This part tops a suspension disc insulator and hands 70 kN of line pull to the ball of the disc above. Measure heights from the disc's flat back. Below, it is cemented over a grooved glass head, 55 mm across and 54 mm tall, and stands on a 2 mm ring of 64 by 72 mm; the mortar needs at least 2 mm all round. Above, a ball 32.6 mm across and 13 mm high, on a 16.5 mm shank, enters from one side and bears on a seat of 23 mm radius whose crown is at 84 mm. IEC 60120 asks for a 19.2 to 20.8 mm neck, an entry 14.5 to 16.1 mm high and a room at least 34.5 by 21.6 mm. A spring clip leaves opposite the entry, through a window 16 by 7 mm at floor level, its inner edge 27 mm from the axis. The next disc's ribs reach down to 104 mm. We need 1,000,000 a year, for decades outdoors.

Both cavities are wider inside than at their mouths, so I cast the cap in ductile iron with a core for each. It lies on its side in the sand, parted through entry and window.

Mortar will not hold 70 kN by sticking, so the bell has two inward lips, about 60 mm across, with the bore opening towards 66 mm above each. They wedge the mortar against the head and leave about 3 mm at the closest point. The bell wall is 5 to 6 mm; its thinnest ring below the shoulder, about 1,220 mm², carries 57 MPa.

The socket sits in the middle of the standard's ranges, which leaves room for zinc: neck 20 mm, entry 15.3 mm, room 35.5 by 22 mm. Behind the room a 25 mm recess narrows at 35 degrees a side to the window, so the clip's legs close as it is pushed through. The iron at the window's edge is only about 3 mm thick, but little of the line load passes there.

CAD program (CadQuery, mm):

```python
"""Cap."""

from math import radians, sqrt, tan
import cadquery as cq

SPACING = 146  # seat to seat: class U70BL, with the long pin
BALL_Z = -75
BALL_H = 13
SEAT_R = 23
BALL_BLEND = 3
CUSHION_ID, CUSHION_OD, CUSHION_T = 64, 72, 2
NECK_W, ROOM_D, ENTRY_H, ROOM_H = 20, 35.5, 15.3, 22
SEAT_Z = BALL_Z + BALL_H + SPACING
FLOOR_Z, CAP_TOP = SEAT_Z - ROOM_H, SEAT_Z + 8
BELL_R, SHOULDER_Z = 38, 43
BLOCK_Z, BLOCK_FOOT, BLOCK_TOP, BLOCK_SETBACK = SHOULDER_Z - 2, (62, 65), (56, 47), 4
BLOCK_CORNER, BLOCK_EDGE, BLOCK_BLEND, MOUTH_BLEND = 20, 14, 6, 1.5
BEAD_R, BEAD_Z = 40, 9
LIP_R, LIP_BLEND, BELL_BORE_R, BELL_TOP = 30, 1.8, 33, 57
WEDGES = [(LIP_R, 6, 3), (BELL_BORE_R, 17, 3), (LIP_R, 21, 3), (BELL_BORE_R, 32, 10)]  # they grip the cement
WINDOW_W, WINDOW_H = 16, 7  # for the W clip of IEC 60372
RECESS_W = 25
WALL_Y = 27
RAMP_ANGLE = 35  # the recess narrows to the window and closes the clip's legs as it is pushed through
BELL_OUTSIDE = [(0, CUSHION_T, 0), (CUSHION_OD / 2 + 1, CUSHION_T, LIP_BLEND), (BEAD_R - 0.2, BEAD_Z - 3, 3),
                (BEAD_R, BEAD_Z, 0), (BEAD_R - 0.2, BEAD_Z + 3, 3), (BELL_R + 0.7, BEAD_Z + 6, 4), (BELL_R, SHOULDER_Z, 12),
                (22, FLOOR_Z + 10, 0), (0, FLOOR_Z + 10, 0)]
BELL_INSIDE = [(0, 0, 0), (CUSHION_ID / 2, 0, 0), (CUSHION_ID / 2, CUSHION_T, 0), (LIP_R, CUSHION_T, LIP_BLEND),
               *WEDGES, (LIP_R, BELL_TOP, 18), (0, BELL_TOP, 0)]


def section(corners):
    """A closed half section through blended corners."""
    points = [c[:2] for c in corners]
    sketch = cq.Sketch().polygon([*points, points[0]])
    for x, y, blend in corners:
        if blend:
            sketch = sketch.reset().vertices(cq.NearestToPointSelector((x, y, 0))).fillet(blend)
    return sketch.reset()


def socket_section(height):
    """Half of the room for a ball under a seat of this height, with the neck above it."""

    def roof(x):
        return FLOOR_Z + height - SEAT_R + sqrt(SEAT_R**2 - x**2)

    wall, neck, top = ROOM_D / 2, NECK_W / 2, FLOOR_Z + 2 * ROOM_H
    middle = (wall + neck) / 2
    outline = (
        cq.Workplane("XY")
        .moveTo(0, FLOOR_Z)
        .lineTo(wall, FLOOR_Z)
        .lineTo(wall, roof(wall))
        .threePointArc((middle, roof(middle)), (neck, roof(neck)))
        .lineTo(neck, top)
        .lineTo(0, top)
        .close()
    )
    return (
        cq.Sketch()
        .face(outline.val())
        .vertices(cq.selectors.BoxSelector((1, 0, -1), (ROOM_D, CAP_TOP, 1)))
        .fillet(BALL_BLEND)
        .reset()
    )


def meeting_edges(combined, *parts):
    """The edges that arise where the parts meet."""
    own_edges = cq.Compound.makeCompound([e for part in parts for e in part.edges().vals()])
    return combined.edges().filter(
        lambda e: cq.Vertex.makeVertex(*e.positionAt(0.5).toTuple()).distance(own_edges) > 1e-3
    )


def cap_body():
    """The solid bell, with the socket's block on its shoulder."""
    block = (
        cq.Workplane("XY", origin=(0, 0, BLOCK_Z))
        .rect(*BLOCK_FOOT)
        .workplane(offset=CAP_TOP - BLOCK_Z)
        .center(0, BLOCK_SETBACK)
        .rect(*BLOCK_TOP)
        .loft(ruled=True)
    )
    block = block.edges(">>Z[1]").fillet(BLOCK_CORNER)
    block = block.faces(">Z").edges().fillet(BLOCK_EDGE)
    bell = cq.Workplane("XZ").placeSketch(section(BELL_OUTSIDE)).revolve()
    return meeting_edges(block.union(bell), block, bell).fillet(BLOCK_BLEND)


body = cap_body()
room = cq.Workplane("XZ").placeSketch(socket_section(ROOM_H)).revolve()
entry = (
    cq.Workplane("XZ")
    .placeSketch(socket_section(ENTRY_H))
    .extrude(BEAD_R)
    .mirror("YZ", union=True)
)
socket = room.union(entry)
cap = meeting_edges(body.cut(socket), body, socket).fillet(MOUTH_BLEND)

lead_in = (RECESS_W - WINDOW_W) / 2 / tan(radians(RAMP_ANGLE))
window = (
    cq.Workplane("XY", origin=(0, 0, FLOOR_Z))
    .polyline([
        (-RECESS_W / 2, 0),
        (RECESS_W / 2, 0),
        (RECESS_W / 2, WALL_Y - lead_in),
        (WINDOW_W / 2, WALL_Y),
        (WINDOW_W / 2, BEAD_R),
        (-WINDOW_W / 2, BEAD_R),
        (-WINDOW_W / 2, WALL_Y),
        (-RECESS_W / 2, WALL_Y - lead_in),
    ])
    .close()
    .extrude(WINDOW_H)
)
bore = cq.Workplane("XZ").placeSketch(section(BELL_INSIDE)).revolve()

result = cap.cut(window).cut(bore)
```
